Two upright guide rods steer a lifting frame. Each stands on the frame's spine, a steel tube 50.8 mm wide and 101.6 mm deep with 4 mm walls, and this part seats it there. Heights count from the spine's top.

- Rod: 40 mm h6, with an M16 thread in its end. It is held by an M16 x 140 bolt with a 3 mm washer from under the spine, tightened to 50 kN.
- The spine has a hole of 28.97 mm through both walls.
- The two rods stand 950 mm apart and must be parallel, or their ball bushings jam. The spine is distorted by welding.
- At its lower stop the frame hangs from the rods, 2.5 kN each; braking tilts each rod's foot with about 80 N m.
- 60 a year.

A 50 kN bolt would crush a tube with 4 mm walls, so the part reaches right through the spine as a sleeve. Its stem is 28.8 mm outside with a 17.5 mm bore, which leaves 411 mm² to carry the bolt at 122 MPa. It is exactly as long as the spine is deep, so the washer bears on it.

On top a collar 50 mm across and 14 mm high holds a cup 8 mm deep for the rod. The cup's 5 mm wall locates the rod sideways, and its flat floor, clamped by the bolt, resists the tilting.

Welding would spoil a finished cup. The blank is turned and drilled from S235 bar, welded in, and only then are both cups bored to 40.02 mm in one set-up. That makes them parallel and 950 mm apart whatever the spine has done. The rod stands 6 mm above the spine, so the bolt has 29 mm of thread in it.

The model, in build123d:

```python
"""Rod socket."""

from collections import namedtuple
from build123d import *

DOWN = (0, 0, -1)
HANGING = (Align.CENTER, Align.CENTER, Align.MAX)
Holes = namedtuple("Holes", "kind d points depth along thread pitch sink", defaults=(DOWN, None, None, None))
G14 = 13.16
G38 = 16.66
GLAND_THREAD = 25
TAP_DRILLS = {3: 2.5, 4: 3.3, 5: 4.2, 6: 5, 8: 6.8, 10: 8.5, 14: 12, 16: 14, 20: 17.5, G14: 11.8, G38: 15.5, GLAND_THREAD: 23.5}
EDGE = 0.5  # the chamfer on turned edges
ROD_D = 40
BAR_H = 101.6
SLEEVE_HOLE = 28.97
SOCKET_D, SOCKET_H, SOCKET_DEPTH, SOCKET_BORE, SOCKET_CUP = 50, 14, 8, 17.5, ROD_D + 0.02  # the cup takes the rod's end; the cups of both sockets are bored in one set-up after welding


def drill(*sets):
    """Cuts sets of Holes into the part that is being built."""
    for h in sets:
        with Locations(*[Plane(p, z_dir=-Vector(h.along)) for p in h.points]):
            if h.thread:
                Cylinder(TAP_DRILLS[h.d] / 2, h.depth, align=HANGING, mode=Mode.SUBTRACT)
            Cylinder(h.d / 2, h.thread or h.depth, align=HANGING, mode=Mode.SUBTRACT)
            if h.sink:
                Cone(h.d / 2, h.sink / 2, (h.sink - h.d) / 2, align=HANGING, mode=Mode.SUBTRACT)


def outline(points, plane=Plane.XY):
    with BuildSketch(plane) as sketch:
        with BuildLine():
            Polyline(*points, close=True)
        make_face()
    return sketch.sketch


def socket_profile():
    """(radius, z) of the outside, from the end under the spine up to the cup's rim."""
    stem, cup = (SLEEVE_HOLE - 0.17) / 2, SOCKET_D / 2
    return [(stem - EDGE, -BAR_H), (stem, EDGE - BAR_H), (stem, 0), (cup, 0), (cup, SOCKET_H - EDGE), (cup - EDGE, SOCKET_H)]


with BuildPart() as socket:
    revolve(outline([(SOCKET_BORE / 2, -BAR_H), *socket_profile(), (SOCKET_BORE / 2, SOCKET_H)], Plane.XZ), Axis.Z)
    drill(Holes("ream", SOCKET_CUP, [(0, 0, SOCKET_H)], SOCKET_DEPTH))

result = socket.part
```
